Each side wall of a jaw crusher's frame is a 31.75 mm plate that carries a shaft bearing in a cast saddle. Behind the saddle the wall's top edge is free. It needs stiffening sideways, and a lifting hook needs a roof to push against.

Heights are from the sole, depths from the frame's front.

- Wall: top edge 1045 mm high, ending at depth 1535 mm. The part goes on its outer face.
- Saddle: its rear face stands at depth 1347.5 mm at height 1013 mm and leans 1.2 degrees rearward going up. It reaches 137 mm out. Its lower edge, at that height of 1013 mm, is rounded by 8 mm.
- Hook: 25.4 mm thick, under the part's rear end, with its top edge reaching 139.7 mm out.
- Lift: 6500 kg. If two of the four hooks carry it, each pushes up with 32 kN.
- A wheel turns 218 mm out from the wall.
- Two per crusher, 120 a year; used outdoors.

Sideways stiffness comes from width, so I lay a flat bar level along the top of the wall. At 139.7 mm it covers the hook and ends about 2 mm beyond the saddle, 78 mm short of the wheel. With the wall it makes a strip 171 mm wide where there were 31.75. For the same height that is (171 / 31.75)³, or about 156 times as stiff.

The bar is 31.75 mm thick and 187 mm long, from the saddle to the wall's rear corner. The front end is sawn 1.2 degrees off square to follow the saddle's draft, so the joint closes over the upper 24 mm of the thickness. Below that the saddle's rounded edge leaves a groove, which the weld fills. The rear end is square.

The hook presses on the underside with only 32 000 / (25.4 × 139.7) = 9 MPa. Mild steel S235 is enough, and sawing is all the shaping there is.

The part in FreeCAD (millimetres):

```python
"""Rear top flange.

x runs rearward, y up and z out from the wall. The origin is the lower front corner at the wall,
1347.5 mm behind the frame's front and 1013 mm above its sole."""

import FreeCAD as App
import Part
from FreeCAD import Vector
from math import radians, tan

T32 = 31.75
DRAFT = 1.2
STOCK = 5
FRAME_H = 1045
TOP_L = 1535
RIB_W = 139.7
AXIS_Y, AXIS_Z = 1035, 1125
EAR_Y = 315


def slope(run, angle):
    return run * tan(radians(angle))


SHELF_Z = FRAME_H - T32 - AXIS_Z
SHELF_Y = EAR_Y + slope(SHELF_Z - STOCK, DRAFT)


def cut_plate(thickness, *points):
    corners = [Vector(x, y, 0) for x, y in points]
    outline = Part.makePolygon(corners + corners[:1])
    return Part.Face(outline).extrude(Vector(0, 0, thickness))


length = TOP_L - AXIS_Y - SHELF_Y
thickness = T32
start = DRAFT
end = 0

result = cut_plate(RIB_W, (0, 0), (length, 0), (length + slope(thickness, end), thickness), (slope(thickness, start), thickness))
Part.show(result)
```
